In the belly of a washing drone there is a service opening, 8 mm across the craft and 9 mm fore and aft, which this part covers against spray from below. It lies in a recess 15 mm across, 23 mm fore and aft and 0.6 mm deep, centred on the opening; two pilot holes of 1.7 mm, 5.5 mm deep, stand on the fore-and-aft centre line, 8 mm ahead of the centre and 8 mm behind it. Only propeller wash and its own weight load it, it may stand up to 2 mm below the recess floor, and 120 are needed a year.

With next to no load, the cover only has to lap the opening and stay flat between two screws. I sinter it in PA12, 1.5 mm thick, which needs no tool at 120 a year. The plan is a cross. A strip 22 × 11 mm carries the screws, and a crossbar 14 × 9 mm laps the opening by 3 mm on each side. Both leave 0.5 mm to the recess walls. The holes are 2.4 mm, for 2.2 mm thread-forming screws; a 6.5 mm screw puts 5 mm into the 5.5 mm pilot. The part stands 0.9 mm proud of the recess edge. It has no seal, so it sheds spray but does not make the opening watertight.

CAD program (build123d, mm):

```python
"""Hatch. The origin is the centre of the opening, on the recess floor; z points down, out of the belly."""

import math
from build123d import *

CUT = Mode.SUBTRACT
M2_FREE = 2.4
HATCH_SCREWS = [(0, 8), (0, -8)]


def outline(corners, r=0):
    """A face through corners (x, y) or (x, y, radius)."""
    arcs = []
    for before, here, after in zip([corners[-1], *corners], corners, [*corners[1:], corners[0]]):
        p, radius = Vector(*here[:2]), here[2] if len(here) > 2 else r
        a, b = (Vector(*before[:2]) - p).normalized(), (Vector(*after[:2]) - p).normalized()
        half = math.radians(a.get_angle(b)) / 2
        arcs.append([p + a * (radius / math.tan(half)), p + (a + b).normalized() * (radius / math.sin(half) - radius), p + b * (radius / math.tan(half))] if radius else [p])
    edges = []
    for arc, following in zip(arcs, [*arcs[1:], arcs[0]]):
        if len(arc) > 1:
            edges.append(Edge.make_three_point_arc(*arc))
        if (following[0] - arc[-1]).length > 1e-6:
            edges.append(Edge.make_line(arc[-1], following[0]))
    return Face(Wire(edges))


def box_corners(x0, x1, y0, y1):
    return [(x0, y0), (x1, y0), (x1, y1), (x0, y1)]


def pads(spots, w, l, z0, z1, r=0, mode=Mode.ADD, on=Plane.XY):
    """A pattern of rectangular bosses or pockets."""
    extrude([on.offset(z0) * outline(box_corners(x - w / 2, x + w / 2, y - l / 2, y + l / 2), r) for x, y in spots], amount=z1 - z0, dir=on.z_dir, mode=mode)


def bosses(spots, d, z0, z1, mode=Mode.ADD, on=Plane.XY):
    """A pattern of round bosses."""
    extrude([on.offset(z0) * (Pos(x, y) * Face(Wire.make_circle(d / 2))) for x, y in spots], amount=z1 - z0, dir=on.z_dir, mode=mode)


def holes(spots, d, z0, z1, on=Plane.XY):
    bosses(spots, d, z0, z1, CUT, on)


CENTRE = [(0, 0)]

with BuildPart() as hatch:
    pads(CENTRE, 11, 22, 0, 1.5, 3)
    pads(CENTRE, 14, 9, 0, 1.5, 1.2)
    holes(HATCH_SCREWS, M2_FREE, 0, 1.5)

result = hatch.part
```
